Operators of a packing machine set weights and temperatures on keypads that stand on flat steel walls, and this frame holds a keypad's front together and covers the wall's cut-outs. From the keypad's middle, x to the right and y up in mm, countersunk M3 screws come at (±52, ±44), displays of 36 × 15 at (−22, 30) and (28, 30) and of 23 × 14 at (−16, 8) and (34, 8) end 5 mm in front of the wall, and a membrane's tail, 20 × 0.3, passes through at (0, −25). A fascia of 116 × 100 × 1 mm with 6 mm corners has to lie flush in the front, over the screw heads, and take finger pressure in a dusty shop; each machine has two keypads, which makes 1000 frames a year.

Displays and fascia have to end level, so the frame is a plate as thick as the displays stand out: 5 mm. I mill it from ABS. Recess, windows and countersinks all open to the front, so a cutter reaches them and 1000 a year need no mould.

The recess is 1 mm deep and 116.4 × 100.4 mm, which gives the fascia 0.2 mm on each side. The M3 heads sink into its floor, and the glued fascia hides them. Of the 4 mm left there, the countersink takes 1.7 mm, so 2.3 mm stay under the head.

Each display has a window 0.8 mm larger all round, and the tail a slot of 22 × 4 mm. Between the upper and lower windows a web of 5.9 mm remains. Outside, the frame measures 132 × 114 mm, which leaves a rim of about 7 to 8 mm round the fascia. Its corners have a radius of 12 mm, and its front edge a 1.5 mm chamfer.

The part in build123d (millimetres):

```python
"""Keypad bezel."""

from build123d import *

UP = (0, 0, 1)
RIGHT = (1, 0, 0)
BACK = (0, 1, 0)
CLEAR = {3: 3.4, 4: 4.5, 5: 5.5, 6: 6.6, 8: 9, 10: 10.2, 12: 12.5}
KEYPAD_W, KEYPAD_H, BEZEL_T = 132, 114, 5
KEYPAD_SCREWS = [(x, y) for x in (-52, 52) for y in (-44, 44)]
RED_DISPLAY, RED_AT = (36, 15), [(-22, 30), (28, 30)]
GREEN_DISPLAY, GREEN_AT = (23, 14), [(-16, 8), (34, 8)]
KEYS_Y = -25


def at(x, y, z, way=UP, x_dir=None):
    """A place whose z axis points along way."""
    return Plane((x, y, z), x_dir=x_dir or (BACK if way[0] else RIGHT), z_dir=way).location


def on(frame, points, z=0, way=UP):
    """Places at height z over points of a frame's own plane."""
    return [frame * at(x, y, z, way) for x, y in points]


HERE = Location()
CUT = Mode.SUBTRACT


def slab(w, h, z0, z1, radius=0, centres=((0, 0),), frame=HERE, mode=Mode.ADD):
    """Rectangles with round corners, from z0 to z1 of a frame."""
    with BuildSketch(Plane(frame).offset(z0), mode=Mode.PRIVATE) as sketch:
        with Locations(*centres):
            RectangleRounded(w, h, radius) if radius else Rectangle(w, h)
    extrude(sketch.sketch, z1 - z0, mode=mode)


def display_windows(frame, z0, z1):
    for (w, h), centres in ((RED_DISPLAY, RED_AT), (GREEN_DISPLAY, GREEN_AT)):
        slab(w + 1.6, h + 1.6, z0, z1, 1.6, centres, frame, CUT)
    slab(22, 4, z0, z1, 1.6, [(0, KEYS_Y)], frame, CUT)  # for the keys' tail


with BuildPart() as part:
    slab(KEYPAD_W, KEYPAD_H, 0, BEZEL_T, 12)
    chamfer(part.edges().group_by(Axis.Z)[-1], 1.5)
    slab(KEYPAD_W - 15.6, KEYPAD_H - 13.6, BEZEL_T - 1, BEZEL_T, 6, mode=CUT)
    display_windows(HERE, 0, BEZEL_T)
    with Locations(*on(HERE, KEYPAD_SCREWS, BEZEL_T - 1)):
        CounterSinkHole(CLEAR[3] / 2, 3.36, counter_sink_angle=90)

result = part.part
```
